- Lower half of a clamp that fixes a quadcopter's motor mount to a 16 mm laminate tube with a 1 mm wall. Each mount has two, one near the tube's end.
- Datum: the tube's axis. A mounting plate lies 12 mm below it; the matching upper half sits above.
- M3 screws at 11 mm each side of the axis come from both directions: 4.5 mm deep from below, up to 6.7 mm from above.
- On one base of each mount, a 2 mm pin must stand upright on the centreline and enter the tube.
- The tube ends 4 mm beyond the outer clamp's centre. Folded, the nearest neighbour is 15.3 mm from the axis.
- Thrust: 20 N upward per clamp at worst.
- The tube must not be crushed. 2,400 a year.

Crushing the tube is the danger, more than the 20 N. The base stops 0.2 mm short of the tube's axis; with the same on the upper half, a 0.4 mm gap shuts before the thin wall gives way.

I mill it from aluminium 6061-T6, drill and tap it in a jig, and anodise it. It is 6 mm wide along the tube and 28.5 mm across, so 1 mm remains to the neighbour when folded. Two square lugs stand on the plate, and a round crown of 11 mm radius between them leaves 3 mm of metal under the tube.

The lugs are tapped M3 right through, so each hole takes a screw from both sides and no nuts are needed. At 11.8 mm high, the screw tips don't meet. A 2 mm hole in the crown holds the pin. Every base has it, so one piece serves both places.

The model, in build123d:

```python
"""Clamp base. The lower half, tapped through for a screw from each side.

Drawn upside down: the tube's axis is x, and the lugs meet the mounting plate at z = +12.
"""

import math
from build123d import *

M3 = 3
TUBE_D = 16
MOUNT_GAP = 24  # between the mount's two plates
MOUNT_SCREWS = (54, 22)
CLAMP_T, CLAMP_W, CLAMP_CHAMFER = 6, 28.5, 0.8
CLAMP_GAP = 0.4  # the screws run free in the tapped base: 0.25 N m gives 400 N each, and the gap shuts before the tube is crushed
CROWN_R, LUG_Y, LUG_BLEND = 11, 8, 1.8  # a round crown between two screw lugs
CLOCK_PIN_D = 2


def clamp_profile():
    root = math.sqrt(CROWN_R ** 2 - LUG_Y ** 2)
    with BuildSketch() as profile:
        Circle(CROWN_R)
        with GridLocations(CLAMP_W / 2 + LUG_Y, 0, 2, 1):
            Rectangle(CLAMP_W / 2 - LUG_Y, MOUNT_GAP)
        fillet([profile.vertices().sort_by_distance((side * LUG_Y, root))[0] for side in (1, -1)], LUG_BLEND)
        Circle(TUBE_D / 2, mode=Mode.SUBTRACT)
        split(bisect_by=Plane.XZ.offset(-CLAMP_GAP / 2), keep=Keep.BOTTOM)
    return profile.sketch


screw_hole = M3

with BuildPart() as half:
    with BuildSketch(Plane.YZ):
        add(clamp_profile())
    extrude(amount=CLAMP_T / 2, both=True)
    upright = half.edges().filter_by(Axis.Z).group_by(Axis.Y)
    chamfer(upright[0] + upright[-1], CLAMP_CHAMFER)
    Hole(CLOCK_PIN_D / 2)
    with GridLocations(0, MOUNT_SCREWS[1], 1, 2):
        Hole(screw_hole / 2)

result = half.part
```
